A jewelry box has a bare fibreboard divider across it that needs a soft, scratch-free skin. The divider is 4 mm thick and stands 58.8 mm above the floor, with its top edges rounded to 1 mm. The walls at its two ends are lined with 0.6 mm suede, and the lined faces are 213.4 mm apart. The box's rim is 59.4 mm above the floor, and the skin may not stand above it.

Two cross dividers are already glued into the front face when the skin goes on. Their joints are 36.4 mm left and right of the middle, 4 mm thick, and rise from the floor to 52.8 mm. Above that, the cross dividers stop 1.2 mm short of the fibreboard. No board may show at the ends. The padding in the compartments hides the lowest 3 mm.

The skin has to pass joints that are already glued, so it comes down from above like a saddle. It is one piece of suede, 0.6 mm thick, folded over the top and open at the bottom. That brings the divider to 5.2 mm and its top level with the rim.

Two slits in the front side, 4.2 mm wide, are open at the lower edge and end 53 mm above the floor. They slide down over the joints with 0.2 mm to spare. Above them the suede is whole and runs through the space behind the cross dividers.

At 213.8 mm it is 0.4 mm longer than the gap, so both ends press on the wall linings and no board shows.

The outline and slits are cut flat with a steel-rule die. The suede is then folded over a form and glued to the board; its raw lower edges end behind the padding.

The part in CadQuery (millimetres):

```python
"""Long divider cover."""

import cadquery as cq

LENGTH = 241
BASE_HEIGHT = 66
HIDE, SUEDE, WALL = 1.2, 0.6, 12
PANEL = 6
FOLD = 1
PLAY = 0.2
CORE_L = LENGTH - 2 * HIDE
INSIDE_L = CORE_L - 2 * (WALL + SUEDE)
BOARD = 4
SHOULDER = 6
HOUSING_W = BOARD + PLAY
DIVIDER = BOARD + 2 * SUEDE
INSIDE_H = BASE_HEIGHT - SUEDE - PANEL
BAY_W = (INSIDE_L - 2 * DIVIDER) / 3
SHORT_X = (BAY_W + DIVIDER) / 2
SHORTS, DIVIDER_H = (-SHORT_X, SHORT_X), INSIDE_H - SUEDE
span = INSIDE_L
housed = SHORTS

board = (
    cq.Workplane("XY")
    .box(span + 2 * PLAY, BOARD, DIVIDER_H, centered=(True, True, False))
    .edges("|X and >Z")
    .fillet(FOLD)
)

housings = (
    cq.Workplane("XY", origin=(0, -DIVIDER / 2, PLAY - SHOULDER))
    .pushPoints([(x, 0) for x in housed])
    .box(HOUSING_W, SUEDE, DIVIDER_H, centered=(True, False, False))
)

result = (
    cq.Workplane("XY")
    .box(span + 2 * PLAY, DIVIDER, INSIDE_H, centered=(True, True, False))
    .edges("|X and >Z")
    .fillet(FOLD + SUEDE)
    .cut(board)
    .cut(housings)
)
```
